- Holds a calf pad on a wheelchair leg rest, so that the pad can tilt to the leg.
- It turns on a 14 mm axle that stands out 142 mm from a steel leaf. Datum: the leaf's face and the axle's centre line.
- A spring at the axle's free end needs the last 14 mm, and presses the bracket against the leaf.
- The pad's flat tray lies on the side toward the leg tube. It has two M5 threads, 79 and 115 mm from the leaf.
- A 28 mm sleeve on the leg tube, square to the axle with its centre line 38 mm from it, reaches 12 mm out past the leaf's face.
- Tilt: at least 15 degrees each way, then a firm stop.
- Load: 150 N on the pad.
- 20,000 a year.

The bracket is a U: two ears on the axle and a web under the pad. I stamp it from 2 mm S235, bend it twice and zinc plate it.

It is 128 mm long outside, which leaves the spring its 14 mm. Having the ears at the two ends of the axle's free length steadies the pad against rocking. Their holes are 14.4 mm, so friction against the leaf holds the tilt, not a tight bore.

The web's top is 15.5 mm from the axle's centre line and 60 mm wide. At about 20 degrees its edge meets the sleeve, which makes the stop without another piece.

Two 5.5 mm holes take the pad's M5 screws. With 75 N at each, the web sees 2.8 N·m at the first hole, where 54.5 x 2 mm remains: 77 MPa. The ears' free corners are rounded to 10 mm.

The part in CadQuery (millimetres):

```python
"""Calf bracket. Its ears tilt on the axle, which runs along y, until the web meets the sleeve."""

import cadquery as cq

PLAY = 0.2
CALF_SCREWS = [(-18, 0), (18, 0)]
CALF_IN = 97
CALF_RISE = 15.5
CALF_BRACKET_T = 2
CALF_BRACKET_W = 60
CALF_AXLE_D = 14
CALF_AXLE_L = 142
CALF_SPRING = (19, 2, 14)

EAR_DROP = 12  # from the axle down to the ears' ends

t = CALF_BRACKET_T
length = CALF_AXLE_L - CALF_SPRING[2]
height = CALF_RISE + EAR_DROP

# The bent sheet; the inside radius is one thickness.
inside = (
    cq.Workplane("XY", origin=(0, t, -EAR_DROP))
    .box(CALF_BRACKET_W, length - 2 * t, height - t, centered=(True, False, False))
    .edges("|X and >Z")
    .fillet(t)
)
bracket = (
    cq.Workplane("XY", origin=(0, 0, -EAR_DROP))
    .box(CALF_BRACKET_W, length, height, centered=(True, False, False))
    .edges("|X and >Z")
    .fillet(2 * t)
    .cut(inside)
    .edges("|Y and <Z")
    .fillet(10)
)

axle = cq.Workplane("XZ").circle(CALF_AXLE_D / 2 + PLAY).extrude(-CALF_AXLE_L)
screws = (
    cq.Workplane("XY")
    .pushPoints([(0, CALF_IN + x) for x, _ in CALF_SCREWS])
    .circle(2.75)
    .extrude(2 * CALF_RISE)
)

result = bracket.cut(axle).cut(screws)
```
